The loading door of our wafer grinder slides up and down on rails, pushed by an upright air cylinder. Design the bracket that holds the cylinder to the frame.

Take the rod's axis and the top of the cylinder's flange as datum. The flange is 60 x 27 and 6 thick, with two 6.6 holes 23 either side of the axis. The 8 mm rod rises through it. The frame offers a painted steel box post, 38.1 square. Its side face is 63 to the right of the axis and runs from 15 to 53 behind it. The door's back face moves past 15 in front of the axis, and a lug on the door comes down to 31 above the flange. Two more things pass with the door: its window frame, which starts 39 to the right of the axis and comes with its screws to 4.5 in front of it, and a rail carriage, which starts 60 to the right and reaches 10.5 behind it.

The cylinder pushes with 157 N. It must come out for service without being taken apart. Thirty a year.

A flat plate is enough, since the flange face and the post's side can be joined in one plane. I laser-cut it from 9.53 mm S235, which welds to the post and is painted with the frame.

The plate lies over the flange, then reaches the post as a tongue 28 wide, inside the post's 38. Over the flange it ends 5 short of the window frame, and the tongue starts 20 behind the axis, 9.5 clear of the carriage. Bending there is 157 N x 63 mm = 9.9 N m; over a section of 28 x 9.53 that makes 23 MPa. The tongue's middle lies 34 behind the axis, so 157 N x 34 mm = 5.3 N m also twist it: 8 MPa of shear, and 27 MPa in all, against the 235 at which the steel yields. The thickness also gives the two M6 screws about 1.6 diameters of thread, so no nuts are needed above.

A slot 12 wide, open to the front, lets the rod enter sideways with the cylinder complete. The front edge lies 13 from the axis, 2 clear of the moving door. Even when raised, the door reaches down to 25 above the flange, and the drawn-in rod stands 45 high behind it, so for service the door is propped, unscrewed from lug and carriages and taken off first.

The model, in OpenSCAD:

```openscad
// Door cylinder bracket.

$fn = 96;
eps = 0.01;

TUBE = 38.1;
BRACKET_T = 9.53;
DOOR_RAIL_X = 400;
AT_DOOR_CYLINDER = [-482, 65, 890];
DOOR_CYLINDER_SCREW_D = 6;
DOOR_CYLINDER_SCREW_X = 23;

post = -DOOR_RAIL_X - TUBE / 2 - AT_DOOR_CYLINDER.x;
corner_r = 3;
slot_d = 12;

// Points of a quarter arc about c, from angle a to angle b.
function arc(c, r, a, b, n = $fn / 4) =
    [for (i = [0 : n]) let (t = a + (b - a) * i / n) c + r * [cos(t), sin(t)]];

module outline() {
    r = corner_r;
    polygon(concat(
        arc([-34 + r, -13 + r], r, 180, 270),
        arc([34 - r, -13 + r], r, 270, 360),
        arc([34 + r, 20 - r], r, 180, 90),  // inner corner
        [[post, 20], [post, 48]],
        arc([-34 + r, 48 - r], r, 90, 180)
    ));
}

// Slot open towards -y.
module slot() {
    hull()
        for (y = [-14, 0])
            translate([0, y]) circle(d = slot_d);
}

// Tapped holes for the door cylinder's screws.
module taps() {
    for (x = [-1, 1] * DOOR_CYLINDER_SCREW_X)
        translate([x, 0]) circle(d = DOOR_CYLINDER_SCREW_D);
}

difference() {
    linear_extrude(BRACKET_T) outline();
    translate([0, 0, -eps])
        linear_extrude(BRACKET_T + 2 * eps) {
            slot();
            taps();
        }
}
```
